We need the cooling fan for a 4 kW pump motor that gives off about 700 W (4,700 W in, 4,000 W out). It turns at 2,900 rpm on the end of the motor shaft. It draws air through a grille behind it and throws it outward, and a cowl then leads the air forward along the motor's fins. Until the phases have been checked, it may run backward.

Distances count from the shaft's shoulder toward the grille:
- The Ø24 seat runs from 0 to 31 mm, with a flat 10 mm from the axis along its whole length.
- A groove for a 24 × 1.2 mm circlip begins at 26 mm.
- The motor's rear shield ends 5 mm in front of the shoulder.
- The cowl is Ø194 inside as far as 20 mm, then narrows evenly to Ø155 at the grille, at 47 mm.

Splash water can come in with the air. We build 6,000 a year.

The fan is moulded in PP, which splash water does not harm. At the rim it runs at π × 0.163 × 2,900/60 = 25 m/s. A plain ring at that speed sees 900 × 25² = 0.56 MPa, so even with the blades' pull added the stress stays low.

Nine straight radial blades throw air outward whichever way the shaft turns. They stand on a Ø163 disc, 2.5 mm thick, and reach 37 mm from the shoulder, which leaves 10 mm to the grille. They thin from 2 to 1.2 mm, so they draw out of the mould along the axis.

The hub is 26 mm long and fills the space between shoulder and circlip. Its bore is Ø23.92, a light press that only centres the fan; the flat carries the torque. The hub's wall follows that flat at 3.5 mm, because a round hub would be thicker there and sink. A broach takes the draft out of the bore, so it grips along its whole length. The airflow still has to be tested.

The model, in CadQuery:

```python
"""Fan. Radial blades on a disc; the hub's wall follows the shaft's flat, which drives it

The shaft's axis is X, which points toward the grille. The shaft's shoulder, from which the brief counts, is at x = 349 (FAN_X).
"""

import math

import cadquery as cq

FAN_SEAT_D = 24
FAN_X, FAN_HUB_L, FAN_D, FAN_BLADES, FAN_FLAT = 349, 26, 160, 9, 10
BLADE_ROOT_T, BLADE_TIP_T = 2, 1.2
FAN_DISC_T, FAN_HUB_WALL, FAN_FILLET = 2.5, 3.5, 0.7


def across(x):
    """The plane square to the shaft at a station; its own x and y are the model's y and z."""
    return cq.Workplane("YZ", origin=(x, 0, 0))


def junction(joined, body, feature):
    """The edges along which a feature meets the body, front to back."""

    def shared(edge):
        middle = cq.Vertex.makeVertex(*edge.positionAt(0.5).toTuple())
        return all(middle.distance(part.val()) < 1e-3 for part in (body, feature))

    edges = joined.edges().filter(shared).vals()
    return joined.newObject(
        sorted(edges, key=lambda edge: [round(v, 2) for v in edge.positionAt(0.5).toTuple()])
    )


def fan_bore(x, stock=0):
    """A press fit on the shaft's end and its flat"""
    radius, flat = FAN_SEAT_D / 2 - 0.04 - stock, FAN_FLAT - stock
    half = math.sqrt(radius**2 - flat**2)
    return across(x).moveTo(-half, flat).threePointArc((0, -radius), (half, flat)).close()


rim, root, hub_end = FAN_D / 2, FAN_SEAT_D / 2 + 0.5, FAN_X + FAN_HUB_L
blade = (
    cq.Workplane("XY")
    .polyline([
        (FAN_X + 1, root),
        (hub_end - 11, root),
        (hub_end + 11, 42),
        (hub_end + 11, rim - 10),
        (hub_end - 1, rim - 0.6),
        (FAN_X + 1, rim),
    ])
    .close()
    .extrude(2, both=True)
)
for x, y, radius in [(hub_end + 11, 42, 5), (hub_end + 11, rim - 10, 4), (hub_end - 1, rim - 0.6, 4)]:
    blade = blade.edges("|Z").edges(cq.selectors.NearestToPointSelector((x, y, 0))).fillet(radius)
flank = [(FAN_X, BLADE_ROOT_T / 2), (hub_end + 12, BLADE_TIP_T / 2)]
blade = blade.intersect(
    cq.Workplane("XZ")
    .polyline([*flank, *[(x, -z) for x, z in reversed(flank)]])
    .close()
    .extrude(FAN_D, both=True)
)
blades = cq.Workplane(obj=cq.Compound.makeCompound(
    [blade.rotate((0, 0, 0), (1, 0, 0), 360 / FAN_BLADES * k).val() for k in range(FAN_BLADES)]
))

disc = (
    cq.Workplane("XY")
    .polyline([(FAN_X, 0), (FAN_X, rim + 1.5), (FAN_X + FAN_DISC_T, rim + 1.4), (FAN_X + FAN_DISC_T, 0)])
    .close()
    .revolve(360, (0, 0, 0), (1, 0, 0))
)
hub = fan_bore(FAN_X + 1, -FAN_HUB_WALL).extrude(FAN_HUB_L - 1, taper=1)
body = junction(disc.union(hub), disc, hub).fillet(2 * FAN_FILLET)
fan = junction(body.union(blades), body, blades).fillet(FAN_FILLET)
fan = fan.cut(fan_bore(FAN_X).extrude(FAN_HUB_L))

result = fan
```
